- Returns a sprinkler's swinging arm after each kick of the jet.
- Datum: the arm's vertical pivot axis, z up.
- Lower end: a 1.6 mm hole through the arm, along y, at x -8.6, z 48.5. The arm's top is at z 51.6.
- Upper end: a 1.6 mm upright hole in the fixed crown at (-7.7, 3.8), from z 70.8 to 75, with a groove 1.6 mm deep across its top.
- Inside the coil: a fixed boss 13.5 mm in diameter above z 66.6, and nubs on the arm reaching 7.2 mm from the axis.
- Outside: fixed legs, 11 mm from the axis.
- The arm swings up to 118 degrees, winding the coil tighter. It must be held at rest, but the torque must stay under 80 N·mm, or the head may creep.
- Always wet; 16 million swings.
- Quantity: 100,000 a year.

Eight turns of 1 mm stainless spring wire, 16.8 mm in mean diameter, give about 22 N·mm per radian (EI over 422 mm of wire). Fitted 45 degrees wound, the spring holds the arm at rest with 17 N·mm. At the full 118 degrees it reaches 63, under the limit.

Winding tighter shrinks the coil from 15.8 to about 15.1 mm inside, which still clears the 13.5 mm boss by 0.8 mm a side. The pitch of 2 mm leaves a gap of one wire between turns, so they do not rub and grit can wash out.

The wire bender makes it in one piece, with the coil 45 degrees short of eight turns and 17.1 mm in mean diameter; fitting winds it to the eight turns drawn. The lower end is a round hook for the arm's hole. The upper end is made straight, pushed up through the crown and only then bent over, so that it lies sunk in the groove and cannot pull out. At full swing the wire sees about 640 MPa; its life is to be tested.

The part in CadQuery (millimetres):

```python
"""Arm spring, drawn as fitted. The origin is the tip of the lower hook, y is up, and the coil's axis stands at x 1, z -8.4.

When free, the coil is wound 45 degrees less and the upper end is straight.
"""

from functools import reduce
from math import ceil
import cadquery as cq

ARM_WIRE = 1
ARM_COIL_R = 8.4
ARM_TURNS = 8
ARM_PITCH = 2
HOOK_R = 2
ARM_SPRING_END = [("TURN", 90), ("BEND", 90, HOOK_R), ("FEED", 2)]  # bent over once it is through the crown
ARM_SPRING = [("FEED", 4.7), ("BEND", 180, HOOK_R), ("FEED", 3.7), ("TURN", -90), ("BEND", 360 * ARM_TURNS, ARM_COIL_R, -ARM_PITCH),
              ("TURN", -90), ("BEND", 90, HOOK_R), ("FEED", 2), *ARM_SPRING_END]  # one pitch from end to end


def turn(axis, angle):
    return cq.Location((0, 0, 0), axis, angle)


def after(move):
    """Where a move of the bender leaves the wire's end; the wire runs along x and bends toward y."""
    word, size, *bend = move
    if word == "BEND":
        return (cq.Location((0, bend[0], 0)) * turn((0, 0, 1), size)
                * cq.Location((0, -bend[0], sum(bend[1:]) * size / 360)))
    return cq.Location((size, 0, 0)) if word == "FEED" else turn((1, 0, 0), size)


def wire_end(moves):
    return reduce(lambda here, move: here * after(move), moves, cq.Location())


diameter = ARM_WIRE
moves = ARM_SPRING

lengths = []
for k, (word, size, *bend) in enumerate(moves):
    here = wire_end(moves[:k])
    section = cq.Workplane("YZ").circle(diameter / 2)
    if word == "FEED":
        lengths.append(section.extrude(size).val().moved(here))
    elif len(bend) == 1:
        lengths.append(section.revolve(size, (bend[0], 0, 0), (bend[0], 1, 0)).val().moved(here))
    elif bend:
        (radius, pitch), count = bend, ceil(size / 90)
        helix = cq.Wire.makeHelix(abs(pitch), abs(pitch) * size / 360 / count, radius, lefthand=pitch < 0)
        start = cq.Location((0, radius, 0)) * turn((0, 0, 1), -90) * turn((1, 0, 0), 180 if pitch < 0 else 0)
        quarter = section.sweep(helix.moved(start), isFrenet=True).val()
        lengths += [quarter.moved(here * after(("BEND", n * size / count, *bend))) for n in range(count)]

wire = lengths[0].fuse(*lengths[1:]).clean()

result = cq.Workplane(obj=wire)
```
